Above the camera bay of a survey aeroplane, something must hold the electronics and close the frame's top. x runs forward from the wing's leading edge, y to the left.

- Side plates with inner faces at y = ±33, 3 mm thick, have slots 20.3 × 3.3 mm at x = −60, 10 and 54.
- A former below ends in a tab 20 mm wide at x = −75 to −72.
- Six M3 standoffs: four at x = ±15.25, y = ±15.25, and two at x = 59, y = ±25.5, beside the battery socket. Their studs are 6 mm long and take nuts from below.
- The camera's top lies 5 mm under the deck's lower face, as far forward as x = 30.
- The camera's trigger lead must come up through the deck.
- Electronics of 0.1 kg at 4 g, and the push and pull of the battery plug.

Yearly need: 3,000.

Four newtons of electronics ask little strength, so the deck is a laser-cut sheet of 3 mm birch plywood, with nearly 40 percent of it cut away. It spans x = −81 to 66, with three 20 mm tabs a side that lock the side plates at their distance.

Thickness matters below. A 6 mm stud passes through 3 mm of wood and stands out 3 mm, which leaves 2 mm above the camera.

Three windows, each 50 mm wide, save mass. The rear one also lets the trigger lead through. Between them run cross webs 12 and 11 mm wide, which carry the four middle standoffs. The front pair sits in the 13 mm strip at the front edge, where the battery plug's force arrives. Rails of 8 mm remain along both sides.

The standoff holes are 3.2 mm. The slot for the former has 0.3 mm of play and leaves almost 6 mm of wood behind it.

The part in OpenSCAD (millimetres):

```openscad
// Deck.

$fn = 96;

PLY = 3;
PLAY = 0.3;
TAB = 20;
FRAME_Y = 33;  // the side plates' inner faces
DECK_X = [-81, 66];
DECK_TABS = [-60, 10, 54];
REAR_FORMER_X = -75;
M3_CLEAR = 3.2;
STACK_X = 0;
STACK_PITCH = 30.5;
FRONT_POST = [59, 25.5];

// Four under the flight controller, and two beside the battery socket.
board_posts = [
    for (x = [1, -1], y = [1, -1]) [x * STACK_PITCH / 2, y * STACK_PITCH / 2],
    for (y = [1, -1]) [FRONT_POST[0], y * FRONT_POST[1]]
];

rear = DECK_X[0];
front = DECK_X[1];

module rounded_rectangle(length, width, r) {
    offset(r = r)
        square([length - 2 * r, width - 2 * r], center = true);
}

module deck() {
    difference() {
        union() {
            translate([(rear + front) / 2, 0])
                rounded_rectangle(front - rear, 2 * FRAME_Y, 1);
            for (x = DECK_TABS)
                translate([x, 0])
                    square([TAB, 2 * (FRAME_Y + PLY)], center = true);
        }
        translate([REAR_FORMER_X + PLY / 2, 0])
            square([PLY + PLAY, TAB + PLAY], center = true);
        for (p = board_posts)
            translate([STACK_X + p[0], p[1]])
                circle(d = M3_CLEAR);
        // lightening; the camera's trigger lead comes up through the rear one
        for (slot = [[-35, 26], [0, 20], [37, 32]])
            translate([STACK_X + slot[0], 0])
                rounded_rectangle(slot[1], 50, 5);
    }
}

linear_extrude(height = PLY)
    deck();
```
